A side bay of a machine cabin has a bottom frame of 50 mm square tube with 3 mm corner radii, and an opening of 1975 x 500 mm. This floor fills it, so that people can step in through the bay's door and nobody can reach in from below. Allow for 1.5 kN on one foot, anywhere, with no support beneath. In the bay with the door, cables come up beside the door's jamb through a snap-in bush for a 20 mm hole and walls of 4.5 to 4.8 mm; its centre is 25 mm from one short edge of the opening and 35 mm from the outer long edge. Each cabin has two bays, the second without cables: 40 floors a year.

A flat plate welded in all round is the simplest floor: no ribs, no screws. At 4.76 mm it suits the bush, so the bush fixes the thickness and I check the load against it. With 1.5 kN at the middle of the 500 mm width, and the edges merely resting, the plate sags about 3 mm; welded edges make it less.

It is 1972 x 497 mm with 3 mm corners, 3 mm less each way than the opening. The full 1975 x 500 mm would leave no gap, and a welded frame is never so true that the plate would go in. The weld bridges the 1.5 mm all round. The hole's centre is 23.5 mm from the plate's short edge and 33.5 mm from its long one, which puts it 25 and 35 mm from the opening's. Its top lies 3 mm below the tubes' top, where their corner radius ends and the plate meets a flat wall. Edges are dressed by hand before painting. Both bays get the same plate. In the one without cables the 20 mm hole stays unused. Left open, it would let a finger reach in from below, so a snap-in blanking plug for a 20 mm hole and a 4.76 mm wall shuts it after painting.

The model, in CadQuery:

```python
"""Bay floor, as it lies in the bay with the door. The origin is in the middle of its underside; z points up, +y to the outer long edge, +x to the short edge beside the bush."""

import cadquery as cq

SKID_W = 2400
EDGE_BREAK = 0.3  # cut plates are dressed by hand before they are painted: the chamfer
POST = 50
BAY_L = 2075
BAY_OUT = 600
DOOR_X = 1175
DOOR_W = 800
BUSH_D = 20

H = POST / 2
EDGE = SKID_W / 2
BAY_EDGE = SKID_W / 2 + BAY_OUT
BAY_SPAN = BAY_L - 2 * POST
LATCH_X = DOOR_X + DOOR_W + H
INLET_OUT = 35
JAMB_BUSH = (LATCH_X, BAY_EDGE - POST - INLET_OUT)
BAY_MID = EDGE + BAY_OUT / 2
BAY_FLOOR_T = 4.76
BAY_FLOOR_GAP = 1.5  # all round, so that the plate goes into the welded frame; the weld bridges it
BAY_FLOOR_HOLES = [(JAMB_BUSH[0] - BAY_L / 2, JAMB_BUSH[1] - BAY_MID)]  # in the bay without cables, a blanking plug shuts it
length = BAY_SPAN - 2 * BAY_FLOOR_GAP
width = BAY_OUT - 2 * POST - 2 * BAY_FLOOR_GAP
thickness = BAY_FLOOR_T
radius = 3

result = (
    cq.Workplane("XY")
    .rect(length, width)
    .extrude(thickness)
    .edges("|Z")
    .fillet(radius)
    .faces("<Z or >Z")
    .edges()
    .chamfer(EDGE_BREAK)
    .faces(">Z")
    .workplane(origin=(0, 0, 0))
    .pushPoints(BAY_FLOOR_HOLES)
    .hole(BUSH_D)
)
```
